- Carries charging current from a cable lug, through a plastic insulating block, to a brass contact bar.
- Datum: the bar's back face.
- The block's web lies against that face. It is 6 mm thick, with an 8.5 mm hole.
- An M4 screw runs through lug, this part and hole into the bar, and clamps them.
- Up to 10 A, for hours at a time. The joint must stay tight though the plastic creeps.
- Behind the web there is free room 20 mm across.
- 400 a year.

If the screw squeezed the plastic, the web would creep, the joint would loosen and the lug would heat up. So the clamping path has to be metal from lug to bar.

The sleeve has a stem 6.3 ± 0.05 mm long, 0.3 mm more than the web's thickness, and its end bears on the bar. Behind the web a flange, 12 mm across and 1 mm thick, gives the lug a flat seat and keeps block and bar together.

A 6 mm stem has nothing in hand over the web. If the web comes out at 6.2 mm, such a stem ends 0.2 mm short of the bar, the flange squeezes the plastic, and the joint can loosen as the plastic creeps. The block's designer is asked to hold the web to 6 ± 0.2 mm. The block then has 0.05 to 0.55 mm of play between flange and bar, which does no harm.

The 8 mm stem passes the 8.5 mm hole with a little play, and the 4.2 mm bore clears the M4 screw. That leaves 36 mm² of metal, so 10 A means 0.3 A/mm², which barely warms it.

Brass lies close to the bar's nickel plating in the galvanic series, so the two hardly corrode each other. It is turned, drilled and parted from bar in one chucking.

The part in CadQuery (millimetres):

```python
"""Contact sleeve. Carries the current through the block, so that the cable's lug is clamped on metal alone."""

import cadquery as cq

CONTACT_BLOCK = (12, 160, 64)

stem = CONTACT_BLOCK[0] / 2 + 0.3  # longer than the thickest web, so that it seats on the bar before the flange can squeeze the plastic

result = (
    cq.Workplane("XY")
    .circle(4)
    .extrude(stem)
    .faces(">Z")
    .workplane()
    .circle(6)
    .extrude(1)
    .faces(">Z")
    .workplane()
    .hole(2 * 2.1)
)
```
